- Leads a 26 mm cable loom from a robot's cable box to the centre of its shoulder axis, out of the coolant mist.
- Datum: the shoulder axis, with x forward and z up; depth counts outward from the cable box's faced side.
- Box: opening about x −301 to −212, z −222 to −120. Screw places (−305, −245), (−208, −245), (−189, −191), (−307, −114); dowel places (−288, −245), (−225, −245).
- Shoulder: a turning boss, 144 mm across, ends at depth 32. Its rubber V-ring, 112 mm across, needs a smooth, square land at depth 41.
- The arm swings back to 6° below level, where it meets its rear buffer, and about 3° further as that is crushed to half. Its underside is 35 mm below its centreline, and its outer face bulges from depth 26 to 52 between 128 and 215 mm from the axis, and stays near 52 beyond.
- Loom bends: 40 mm radius or more.
- 400 a year.

This is a hollow, bent passage with two faces that must agree, so it is cast in aluminium A356 round a core. Walls are 6 to 8 mm, and 5 mm behind the V-ring's land.

The main run lies from depth 37 to 95, and the round seat of the V-ring's land starts at 36. That leaves 4 mm to the turning boss, and about 45 mm inside for a 26 mm loom.

A 12 mm flange closes on the cable box with four M6 screws, and liquid gasket seals the joint. Two 6 mm dowels set its place, because the V-ring has to run centrally on its land. The land is 120 mm across, round an 80 mm opening, and sits in a 5 mm recess. Joint face, dowel holes and land are cut in one set-up, so the land stands parallel to the joint face.

The arm's bulge would meet the duct's inner top edge as it swings back. A long bevel, about 25 mm high and 14 deep, takes that edge away.

The outer corners are rounded by 7 mm, and the casting is painted.

CAD program (build123d, mm):

```python
"""Lower duct.

The origin lies on the turret's axis, at the foot of the robot's base, with x forward, y to the left and z up.
The shoulder axis runs along y at x = 145, z = 540. The cable box's faced side is y = -240, and depth counts from it toward -y.
"""

import math
from functools import cache
from typing import NamedTuple
from build123d import *

L_X, L_Z = 145, 540                             # shoulder axis, ahead of the turret's axis and above the foot of the base
PITCH = {3: 0.5, 4: 0.7, 5: 0.8, 6: 1, 8: 1.25, 10: 1.5, 12: 1.75, 16: 2, 20: 2.5}                   # ISO 261 coarse
TAP_DRILL = {3: 2.5, 4: 3.3, 5: 4.2, 6: 5, 8: 6.8, 10: 8.5, 12: 10.2, 16: 14, 20: 17.5}
CLEAR = {3: 3.4, 4: 4.5, 5: 5.5, 6: 6.6, 8: 9, 10: 11, 12: 13.5, 16: 17.5, 20: 22}                   # ISO 273 medium
SINK = {4: 8, 5: 9.5, 6: 11, 8: 15, 10: 17.5, 12: 20, 16: 26, 20: 40}                                # counterbores and spot faces
WASHER = {6: (6.4, 11, 1.6), 8: (8.4, 15, 1.6), 10: (10.5, 18, 1.6), 16: (17, 28, 2.5)}             # ISO 7092, hardened
POINT_ANGLE = 140


class Holes(NamedTuple):
    """Holes that enter at face and run along an axis, toward + (way 1) or - (way -1)."""
    axis: str
    face: float
    way: int
    at: list
    d: float
    depth: float
    tapped: bool = False
    sink: tuple = ()        # counterbore: diameter, depth
    over: float = 0         # what stands above the face is cleared this far
    fine: float = 0         # pitch, if it isn't the coarse one

    @property
    def drilled(self):
        if not self.tapped:
            return self.d, self.depth
        return self.d - self.fine if self.fine else TAP_DRILL[self.d], self.depth + 2.5 * (self.fine or PITCH[self.d])

    def section(self):
        d, deep = self.drilled
        mouth = [(self.sink[0] / 2, -self.over), (self.sink[0] / 2, self.sink[1]), (self.d / 2, self.sink[1])] if self.sink else [(self.d / 2, -self.over)]
        thread = [(self.d / 2, self.depth), (d / 2, self.depth)] if self.tapped else []
        return [(0, -self.over), *mouth, *thread, (d / 2, deep), (0, deep + d / 2 / math.tan(math.radians(POINT_ANGLE / 2)))]


def clear(axis, face, way, at, size, depth, sunk=0, over=0, washer=False):
    return Holes(axis, face, way, at, CLEAR[size], depth, sink=(WASHER[size][1] + 1 if washer else SINK[size], sunk) if sunk else (), over=over)


def point(axis, level, at=(0, 0)):
    return {"x": (level, at[0], at[1]), "y": (at[0], level, at[1]), "z": (at[0], at[1], level)}[axis]


def polar(r, angle, centre=(0, 0)):
    return centre[0] + r * math.cos(math.radians(angle)), centre[1] + r * math.sin(math.radians(angle))


def grid(us, vs):
    return [(u, v) for u in us for v in vs]


def inset(corners, by):
    """The same outline, moved inward all round."""
    turn = math.copysign(1, sum(a[0] * b[1] - a[1] * b[0] for a, b in zip(corners, corners[1:] + corners[:1])))
    moved = []
    for before, here, after in zip(corners[-1:] + corners[:-1], corners, corners[1:] + corners[:1]):
        a, b = ((Vector(*q[:2]) - Vector(*p[:2])).normalized() for p, q in ((before, here), (here, after)))
        shift = Vector(-a.Y - b.Y, a.X + b.X) * (turn * by / (1 + a.dot(b)))
        radius = here[2] if len(here) > 2 else 0
        moved.append((here[0] + shift.X, here[1] + shift.Y, radius and max(radius - by * math.copysign(1, turn * a.cross(b).Z), 3)))
    return moved


def round_end(r, heading, centre=(0, 0)):
    """Two corners that close an outline with a half circle, running anticlockwise."""
    return [(*polar(r * math.sqrt(2), heading + turn, centre), r) for turn in (-45, 45)]


L_AT = (L_X, L_Z)
CROSS_Y, CROSS_FLOOR = (-240, 255), 306         # the cable box across the back of the turret
CROSS_RIGHT = [(-168, CROSS_FLOOR, 12), (-55, CROSS_FLOOR, 12), (-55, 376, 20), (-108, 432, 12), (-146, 432, 12), (-168, 410, 12)]
V_RING = (100, 112, 9)
DUCT_OUT, DUCT_IN, DUCT_R, DUCT_SLOPE = -335, -276, 48, 31.5
DUCT_FLANGE, DUCT_FLANGE_T = [(-170, 285, 10), (-53, 285, 10), (-53, 326, 12), (-34, 339, 10), (-34, 357, 10), (-107, 434, 12), (-170, 434, 8)], 12      # outline and thickness, the same on the cable box and on the duct
DUCT_PLAN = [(-180, -312), (-90, DUCT_OUT, 40), (120, DUCT_OUT, 20), (210, -314), (210, -200), (-180, -200)]
LOWER_DUCT = [(-163, CROSS_FLOOR, 10), (-53, CROSS_FLOOR, 10), (-53, 362, 6), *round_end(DUCT_R, DUCT_SLOPE, L_AT), (-163, 414, 12)]
BOSS_D = 144
BOSS_Y = -272
DUCT_HOLES = clear("y", CROSS_Y[0] - DUCT_FLANGE_T, 1, [(-160, 295), (-63, 295), (-44, 349), (-162, 426)], 6, DUCT_FLANGE_T + 1)
DUCT_DOWEL = (6, 16)
TURRET_DOWELS, DUCT_DOWELS = (Holes("y", CROSS_Y[0], way, grid((-143, -80), (295,)), DUCT_DOWEL[0], DUCT_DOWEL[1] / 2 + 1) for way in (1, -1))
LOWER_LIP_Y = BOSS_Y - V_RING[2]
LIP_LAND = 120


def plane(axis, level, at=(0, 0)):
    """The sketch plane across an axis. Its coordinates are (y, z) across x, (x, z) across y and (x, y) across z."""
    return Plane(point(axis, level, at), (0, 1, 0) if axis == "x" else (1, 0, 0), point(axis, -1 if axis == "y" else 1))


def outline(corners):
    """A flat face through corners (u, v) or (u, v, radius)."""
    spots, edges, ends = [Vector(*c[:2]) for c in corners], [], []
    for k, here in enumerate(spots):
        radius = corners[k][2] if len(corners[k]) > 2 else 0
        back, on = (spots[k - 1] - here).normalized(), (spots[(k + 1) % len(spots)] - here).normalized()
        half = math.radians(back.get_angle(on)) / 2
        run = radius / math.tan(half)
        ends.append((here + back * run, here + (back + on).normalized() * (radius / math.sin(half) - radius) if radius else None, here + on * run))
    for k, (start, crown, end) in enumerate(ends):
        if crown is not None:
            edges.append(Edge.make_three_point_arc(start, crown, end))
        if (ends[(k + 1) % len(ends)][0] - end).length > 1e-5:
            edges.append(Edge.make_line(end, ends[(k + 1) % len(ends)][0]))
    return Face(Wire(edges))


def pad(axis, start, end, corners, edge=0, heel=0, draft=0):
    """An outline drawn along an axis from start to end. It narrows by draft, and is rounded by heel at the start and by edge at the end."""
    way = Vector(point(axis, 1 if end > start else -1))
    if draft:
        solid = blend(axis, [(start, corners), (end, inset(corners, abs(end - start) * math.tan(math.radians(draft))))])
    else:
        solid = Solid.extrude(plane(axis, start) * outline(corners), way * abs(end - start))
    return eased(eased(solid, axis, end, edge), axis, start, heel)


def blend(axis, sections, ruled=True):
    """A loft through sections (level, corners)."""
    return Solid.make_loft([(plane(axis, level) * outline(corners)).outer_wire() for level, corners in sections], ruled)


def eased(solid, axis, level, radius):
    """The solid with the rim of its end at that level rounded."""
    return solid.fillet(radius, rim(solid, axis, level)) if radius else solid


def rim(shape, axis, level):
    k = "xyz".index(axis)
    return [e for e in shape.edges() if all(abs(tuple(e @ t)[k] - level) < 1e-4 for t in (0, 0.4, 1))]


def spun(axis, corners, at=(0, 0)):
    """A profile of corners (radius, level) or (radius, level, rounding), revolved about an axis through at."""
    way, side = Vector(point(axis, 1)), Vector(plane(axis, 0).x_dir)
    section = Plane(point(axis, 0, at), side, side.cross(way)) * outline(corners)
    return Solid.revolve(section, 360, Axis(point(axis, 0, at), way))


def rod(axis, d, start, end, at=(0, 0), bore=0, edge=0):
    """A round bar or tube, with the rim at its end rounded by edge."""
    return spun(axis, [(bore / 2, start), (d / 2, start), (d / 2, end, edge), (bore / 2, end)], at)


def cut(*tools):
    add(list(tools), mode=Mode.SUBTRACT)


def is_corner(shape, edge, angle=10):
    sides = [f for f in shape.faces() if any(edge.is_same(e) for e in f.edges())]
    return len(sides) == 2 and sides[0].normal_at(edge @ 0.5).get_angle(sides[1].normal_at(edge @ 0.5)) > angle


def drill(*features):
    """Cuts seats and hole patterns into the part that is being built."""
    if features:
        cut(*[spun(f.axis, [(r, f.face + f.way * deep) for r, deep in f.section()], at) for f in features for at in f.at])


def duct_bevel(face):
    """Along the lower duct's inner top edge, where the arm passes on its way down to its rear buffer."""
    return pad("x", -420, 100, [(face + 4, 16), (face + 4, 62), (face - 22, 62)]).rotate(Axis.Y, -DUCT_SLOPE).moved(Pos(L_X, 0, L_Z))


@cache
def lower_duct_skin():
    with BuildPart() as p:
        add(pad("y", DUCT_IN - 1, DUCT_OUT - 5, LOWER_DUCT))
        add(pad("z", 290, 620, DUCT_PLAN), mode=Mode.INTERSECT)
        fillet([e for f in p.faces() if f.normal_at().Y < -0.9 for e in f.edges() if is_corner(p.part, e)], 7)
        cut(duct_bevel(DUCT_IN))
        add(rod("y", BOSS_D - 8, DUCT_IN, DUCT_IN - 16, L_AT, edge=5))
        add([blend("y", [(CROSS_Y[0], CROSS_RIGHT), (-300, inset(CROSS_RIGHT, 7))]), pad("y", CROSS_Y[0], CROSS_Y[0] - DUCT_FLANGE_T, DUCT_FLANGE, edge=1.5)])
    return p.part


@cache
def lower_duct_room():
    with BuildPart() as p:
        add(pad("y", DUCT_IN - 7, DUCT_OUT - 5, inset(LOWER_DUCT, 6)))
        add(pad("z", 290, 620, inset(DUCT_PLAN, 7)), mode=Mode.INTERSECT)
        cut(duct_bevel(DUCT_IN - 7), rod("y", BOSS_D - 12, DUCT_IN, LOWER_LIP_Y - 5, L_AT, edge=2))
        add([rod("y", 80, DUCT_IN + 4, DUCT_IN - 20, L_AT), rod("y", LIP_LAND + 4, DUCT_IN + 4, LOWER_LIP_Y, L_AT, edge=1.5)])
        add(blend("y", [(CROSS_Y[0] + 4, inset(CROSS_RIGHT, 8)), (-296, inset(CROSS_RIGHT, 14))]))
    return p.part


with BuildPart() as p:
    add(lower_duct_skin())
    cut(lower_duct_room())
    drill(DUCT_HOLES, DUCT_DOWELS)

result = p.part
```
